Each of our 500,000 fibre modules a year needs a place on top for its type, serial number and laser class. The field for it is a flat, nickel-plated floor, 10.4 wide and 22.8 long, sunk 0.15 below the rails at its sides. The module slides into a metal cage, whose roof may rub along those rails, and it is pulled out again many times. The case reaches 70 °C. Print must stay readable, and nothing may lift at the edges. It is applied by hand at the end of the line.

A white polyester label with adhesive stands 70 °C and takes fine print. At 0.05 thick it lies 0.1 below the rails, so the cage's roof passes over it without touching.

I make it 21.8 x 9.3. In the 22.8 x 10.4 field that leaves about 0.5 at each end and 0.55 at each side, enough to place it by hand without riding up on a rail. The corners are rounded by 1.2, since a square corner is where a label starts to peel. A steel-rule die cuts the outline from the roll.

The model, in OpenSCAD:

```openscad
// Top label.

$fn = 96;

label_t = 0.05;
top_label = [9.3, 21.8, 1.2];  // length, width, corner radius

module make_label(length, width, radius) {
    linear_extrude(label_t)
        offset(r = radius)
            square([length - 2 * radius, width - 2 * radius], center = true);
}

make_label(top_label[0], top_label[1], top_label[2]);
```
